A nitinol muscle pulls each leg of a small walking robot, and its end has to be fastened at the knee. The muscle ends in a 0.35 mm bronze lead. This turns down just behind the shank, a 0.5 mm steel wire, and touches it for 2 mm, starting 1 mm below the knee's corner. The pull is 1.4 N, across the lead, toward the body. The joint also carries 0.43 A in pulses.

On two legs of the six, a second 0.35 mm wire comes up from below, in line with the lead, and needs 1.8 mm of grip.

The part can only come on from the foot, round a bend of 5.5 mm radius. Keep soldering heat away from the muscle. A worn muscle is replaced with hand tools, and the fastening may be spent in doing so. Yearly need: 120.

Solder would heat the muscle, and a screw clamp would be heavy at the end of a springy leg. I squeeze a short aluminium tube over the wires with pliers. It is soft enough to close by hand, and is cut off when the muscle is renewed.

The tube is 1.6 mm outside with a 0.35 mm wall. Its 0.9 mm bore passes the shank and the lead side by side, 0.85 mm together. The length is 4 mm, because the lead from above and the wire from below take 3.8 mm end to end. But a tube of that length jams at the foot's bend: it needs 0.396 mm of play, and the 0.4 mm drawn is only 0.38 mm in the sizes as sold, 1/16 inch tube on 0.020 inch wire. It must be cut to 3.8 mm instead, which needs 0.356 mm and still holds both wires, and the burrs inside its mouths must come off first.

Squeezed, it becomes an oval of 1.9 × 1.0 mm, with its long side fore and aft and metal closed round both wires.

The model, in FreeCAD:

```python
"""Knee crimp. As squeezed shut on the shank and, behind it (+y), the muscle's lead from above and, on two legs, a second wire from below.
z points up the shank, and z = 0 is the upper mouth, 1 mm below the knee's corner."""

import math

import FreeCAD as App
import Part
from FreeCAD import Vector

LEG_D = 0.5
TAIL_D = 0.35
CRIMP_L = 4
CRIMP_W = 1.9
CRIMP_T = 1
CRIMP_NECK = 0.15

# outer slot, long along y
r = CRIMP_T / 2
c = CRIMP_W / 2 - r
outline = Part.Wire([
    Part.LineSegment(Vector(r, -c, 0), Vector(r, c, 0)).toShape(),
    Part.Arc(Vector(r, c, 0), Vector(0, c + r, 0), Vector(-r, c, 0)).toShape(),
    Part.LineSegment(Vector(-r, c, 0), Vector(-r, -c, 0)).toShape(),
    Part.Arc(Vector(-r, -c, 0), Vector(0, -c - r, 0), Vector(r, -c, 0)).toShape(),
])

# bores for the leg and the tail, joined by the neck
n = CRIMP_NECK / 2
leg_y = -TAIL_D / 2
tail_y = LEG_D / 2
y1 = leg_y + math.sqrt((LEG_D / 2) ** 2 - n ** 2)
y2 = tail_y - math.sqrt((TAIL_D / 2) ** 2 - n ** 2)
bore = Part.Wire([
    Part.Arc(Vector(-n, y1, 0), Vector(0, leg_y - LEG_D / 2, 0), Vector(n, y1, 0)).toShape(),
    Part.LineSegment(Vector(n, y1, 0), Vector(n, y2, 0)).toShape(),
    Part.Arc(Vector(n, y2, 0), Vector(0, tail_y + TAIL_D / 2, 0), Vector(-n, y2, 0)).toShape(),
    Part.LineSegment(Vector(-n, y2, 0), Vector(-n, y1, 0)).toShape(),
])

depth = Vector(0, 0, -CRIMP_L)
crimp = Part.Face(outline).extrude(depth).cut(Part.Face(bore).extrude(depth))

result = crimp
Part.show(result)
```
